A camera on a robot's open deck needs a cover against rain, mud and twigs. From the camera's fixing centre on the deck, x forward, its body reaches from −16 to 24 mm, is 36 mm wide and 87 mm high, and its 24 mm lens points forward at height 74, ending at x = 53. Its lead leaves at the back and goes down through a rubber grommet at x = −21, which is 13 mm across at the deck and stands 1 mm proud of it. The deck is 3 mm thick and ends at x = 62; it has two 4.5 mm holes at x = 6, y = ±31, reached from below with the deck lifted. A moving boom passes overhead and leaves 105 mm above the deck. The cover must come off without disturbing the camera. Five are needed a year.

Five domed covers a year would never pay for a mould, and folded sheet can't round all its corners. Printed from PA12 powder the shape is free, and the nylon takes a knock without cracking.

The hood is 90 mm long, 80 mm wide and 97 mm high, which leaves 8 mm under the boom. Its front is flush with the deck's edge, so the deck stays out of the picture. Upright and top edges are rounded to 26 mm, so that water and twigs slide off. The wall is 2.5 mm throughout and the bottom is open, which also lets the loose powder out. The lead's grommet reaches up to 2 mm under the rear wall, whose plain edge would sit on rubber there and not on the deck. So that edge has a notch over the grommet, 12 mm wide and 1.5 mm high, which clears the rubber by 0.5 mm above and 1.3 mm at each side.

The lens looks through a 25 mm hole, 1 mm wider than itself, and stays 6.5 mm behind the flat of the wall. But the flat ends at height 71 and the hole reaches up to 86.5, where the rounding leaves the wall's inside only 0.7 mm ahead of the lens and its outside 3.9 mm. With the plain hole, rain that slants by more than 9° would wet the lens. So a brow 2.5 mm thick runs round the hole's upper half. It starts 1 mm ahead of the lens, which roots it in the rounded wall, and reaches out to the front's plane at x = 62. That stands 9 mm ahead of the lens and keeps off rain that slants by up to 20°; harder driven rain still reaches it. Two blocks 14 mm high grow from the side walls over the deck's holes. Their 3.3 mm bores take 4.2 mm tapping screws from below, so the outside has no screw heads.

The part in CadQuery (millimetres):

```python
"""Camera hood. The origin is the middle of its open bottom, on the deck, 17 mm ahead of the camera's fixing centre. HOOD_X and HOOD_SCREWS are measured from the robot's middle, 160 mm behind that centre."""

import math
import cadquery as cq

HOOD_X = 177
HOOD_L = 90
HOOD_W = 80
HOOD_H = 97
HOOD_SCREWS = [(166, -31), (166, 31)]
LENS_D, LENS_RISE = 24, 74  # the lens's diameter, and its height over the deck

wall = 2.5
part = (
    cq.Workplane("XY")
    .box(HOOD_L, HOOD_W, HOOD_H, centered=(True, True, False))
    .edges("|Z or >Z")
    .fillet(26)
    .faces("<Z")
    .shell(-wall)
)

bosses = (
    cq.Workplane("XY")
    .pushPoints([(x - HOOD_X, y + math.copysign(2, y)) for x, y in HOOD_SCREWS])
    .rect(12, 13)
    .extrude(14)
)
part = part.union(bosses)

# a brow over the lens, from the front's plane back into the rounded wall
lens = cq.Workplane("YZ", origin=(HOOD_L / 2, 0, LENS_RISE))
brow_r = (LENS_D + 1) / 2 + wall
brow = (
    lens.moveTo(brow_r, 0)
    .threePointArc((0, brow_r), (-brow_r, 0))
    .close()
    .extrude(-8)
)
part = part.union(brow)

# a notch 1.5 high over the lead's grommet
part = part.cut(cq.Workplane("XY", origin=(-HOOD_L / 2, 0, 0)).box(3 * wall, 12, 2 * 1.5))

# the lens looks out here
part = part.cut(
    cq.Workplane("YZ", origin=(HOOD_L / 2, 0, LENS_RISE)).circle((LENS_D + 1) / 2).extrude(-16)
)

screw_holes = (
    cq.Workplane("XY")
    .pushPoints([(x - HOOD_X, y) for x, y in HOOD_SCREWS])
    .circle(3.3 / 2)
    .extrude(12)
)
part = part.cut(screw_holes)

result = part
```
